Two LC plugs must be held side by side, come apart by hand to change places, and unlatch under one thumb. Sizes in mm: x back from the plugs' noses, z up from their axes, which are 6.25 apart.

- Each plug: body 4.47 square to x 16.4; neck x 16.55 to 18.0, z ±1.9, sides cut back 0.7 high at the lower edges, at 30° to the horizontal, and at the upper edges, at 45°, to lead a snap on from above; collar 4.47 square to x 18.9, where a boot begins.
- Latch levers: 2.3 wide, rising rearward at 14° to horns with tops at z 7, x 12.4 to 15.2. They must swing down 12.5° about x 4.2, z 3.
- Port face at x 12.1: stay behind it, also when pressed.
- Next pair: 14 away. Height limit: z 9.
- Thumb force 10 N at most; the pair is pulled out by this part.
- V-0, room air, 100,000 a year.

Both the snap and the thumb lever must flex, so the clip is one moulding in V-0 polyamide 6.

Two pockets, open below, fit the bodies with 0.05 mm a side. Notches 2.6 mm wide let the levers through as the clip goes on from above. In the necks, a rib under the roof meets the collars when the pair is pulled. A 0.5 mm lip on each outer wall snaps under the 30° flank, which is flat enough to hold and slopes enough to let go by hand. With 0.65 mm walls the clip is 12.1 mm wide.

The trigger is 9 mm wide, to cover both horns, and 0.45 mm thick. It rises from the back and turns forward on a 3.2 mm radius, which gives it length to bend. It overlaps the horns by 2 mm and tops out at z 7.85. Its ribs are steps without undercut, so the mould can open along the plugs. The thumb force is to be tested.

The part in CadQuery (millimetres):

```python
"""Duplex clip."""

from math import cos, radians, tan
import cadquery as cq

draft = 0.6
play = 0.05
pitch = 6.25
frame = 4.47
frame_r = 0.4
horn_top = 7
housing_len = 16.4
cap_end = 18.9
neck_h, neck_chamfer, catch_angle, collar_t = 3.8, 0.7, 30, 0.9
collar_x = cap_end - collar_t
clip_x, clip_end, clip_wall = 13.75, 18.8, 0.65
clip_lip = 0.5
notch_w = 2.6
notch_end = 15.7
trigger_gap = 0.1
trigger_w, trigger_t, trigger_r, trigger_tip, tip_r = 9, 0.45, 3.2, 13.2, 0.5
rib_count, rib_pitch, rib_h = 3, 0.8, 0.1
pocket = frame + 2 * play
clip_top, trigger_x, trigger_z = pocket / 2 + clip_wall, clip_end - trigger_t / 2, horn_top + trigger_gap + trigger_t / 2


def taper(length, angle=draft):
    return length * tan(radians(angle))


def trigger_band():
    """The trigger in side view: up from the back of the clip, then forward over both horns. Pressed, it stays behind the port."""
    x, z = trigger_x - trigger_r, trigger_z - trigger_r
    outer, inner = trigger_r + trigger_t / 2, trigger_r - trigger_t / 2
    start, c = clip_top - clip_wall / 2, cos(radians(45))
    return (
        cq.Workplane("XZ")
        .moveTo(x + outer, start)
        .lineTo(x + outer, z)
        .threePointArc((x + outer * c, z + outer * c), (x, z + outer))
        .lineTo(trigger_tip, z + outer)
        .lineTo(trigger_tip, z + inner)
        .lineTo(x, z + inner)
        .threePointArc((x + inner * c, z + inner * c), (x + inner, z))
        .lineTo(x + inner, start)
        .close()
        .extrude(trigger_w / 2, both=True)
    )


side, foot = (pitch + pocket) / 2, -neck_h / 2

# The yoke narrows from the back of the clip to the front
back = cq.Plane(origin=(clip_end, 0, 0), xDir=(0, -1, 0), normal=(-1, 0, 0))
yoke = (
    cq.Sketch()
    .push([(0, (clip_top + foot) / 2)])
    .rect(2 * (side + clip_wall), clip_top - foot)
    .reset()
    .vertices()
    .fillet(frame_r)
)
clip = cq.Workplane(back).placeSketch(yoke).extrude(clip_end - clip_x, taper=draft)
middle = (
    cq.Workplane(back)
    .center(0, -pocket / 4)
    .rect(pitch, pocket / 2)
    .extrude(clip_end - clip_x, taper=draft)
)
clip = clip.union(middle)

# Two pockets, open below, close round the housings' ends and the collars, and keep the plugs parallel
pockets = (
    cq.Workplane("YZ", origin=(clip_x, 0, 0))
    .pushPoints([(-pitch / 2, -pocket / 2), (pitch / 2, -pocket / 2)])
    .rect(pocket, 2 * pocket)
    .extrude(clip_end - clip_x)
    .edges("|X")
    .fillet(frame_r)
)
clip = clip.cut(pockets)

# The levers pass through notches in the roof as the clip goes on
notches = (
    cq.Workplane("XY")
    .pushPoints([(notch_end - frame / 2, -pitch / 2), (notch_end - frame / 2, pitch / 2)])
    .rect(frame, notch_w)
    .extrude(clip_top)
    .edges("|Z")
    .fillet(frame_r)
)
clip = clip.cut(notches)

# In the necks, a rib under the roof takes push and pull, and a lip on each outer wall snaps under
neck = cq.Workplane("YZ", origin=(housing_len + play, 0, 0))
neck_len = collar_x - housing_len - 2 * play
neck_holes = (
    neck.pushPoints([(-pitch / 2, 0), (pitch / 2, 0)])
    .rect(pocket, neck_h + 2 * play)
    .extrude(neck_len)
    .edges("|X")
    .fillet(frame_r)
)
rib = (
    cq.Workplane("YZ", origin=(housing_len + play, 0, 0))
    .center(0, pocket / 4)
    .rect(2 * side, pocket / 2)
    .extrude(neck_len)
    .cut(neck_holes)
)
lip_top = foot + neck_chamfer - play
lips = (
    cq.Workplane("YZ", origin=(housing_len + play, 0, 0))
    .polyline([
        (side, foot + play),
        (side, lip_top),
        (side - clip_lip, lip_top - taper(clip_lip, catch_angle)),
        (side - clip_lip, foot + play),
    ])
    .close()
    .extrude(neck_len)
    .mirror("XZ", union=True)
)
clip = clip.union(rib).union(lips)

# Trigger, with stepped ribs for the thumb
trigger = trigger_band()
for k in range(rib_count):
    step = (
        cq.Workplane("XZ", origin=(trigger_tip, 0, trigger_z))
        .rect((k + 1) * rib_pitch, trigger_t / 2 + (rib_count - k) * rib_h, centered=False)
        .extrude(trigger_w / 2, both=True)
    )
    trigger = trigger.union(step)
trigger = trigger.edges("|Y").edges("<X").edges(">Z").fillet(tip_r)

result = clip.union(trigger)
```
